Strip-cutting torches hang below hand-set saddles at the back of a gantry, and each needs a link between saddle and torch holder. The bought holder has a socket 41 mm deep with a 20.03 mm bore, and an M8 countersunk screw crosses it 20 mm below its mouth. The saddle is bored to the same size from below, up to 72 mm deep, with a like screw 35 mm above its lower edge and 280 mm above the first; both screws come from parallel directions. The torch with its fittings weighs 2.6 kg and hangs 102 mm to the side. A tipped-up part may knock its tip, up to 605 mm below the saddle, with 100 N. The torch must point the same way after every refit, in heat and spatter. Nine a machine, 900 a year.

Bright round bar already has the size and finish for a 20.03 mm bore, so nothing is turned. The rod is S235, 20 mm in diameter, sawn to 335 mm, drilled, tapped and zinc plated.

The length puts 40 mm into the holder's socket, 1 mm short of its floor, and 70 mm into the saddle, 2 mm short of the bore's end, so the screws and not the bottoms of the holes set the height.

Two M8 threads cross the rod, 20 and 300 mm from its lower end. Being parallel, they clock the torch: it cannot be refitted a little turned, and half a turn would show at once. They also carry its weight.

A 100 N knock gives 60.5 N m at the saddle's lower edge. On a 20 mm bar, with a section modulus of 785 mm³, that is 77 MPa. About half the moment is left at the upper thread, where only 252 mm³ remain: 120 MPa, so the rod springs back.

The model, in CadQuery:

```python
"""Drop rod. Bright bar; its two cross threads clock the torch on the saddle."""

import cadquery as cq

bar_z = 1050
saddle_set_z = -50
drop_d = 20
drop_l = 335
drop_z = 700
socket_h = 40

drop_holes = (socket_h / 2, bar_z + saddle_set_z - drop_z)

holes = (
    cq.Workplane("XZ")
    .pushPoints([(0, z) for z in drop_holes])
    .circle(8 / 2)
    .extrude(drop_d, both=True)
)

result = cq.Workplane("XY").circle(drop_d / 2).extrude(drop_l).cut(holes)
```
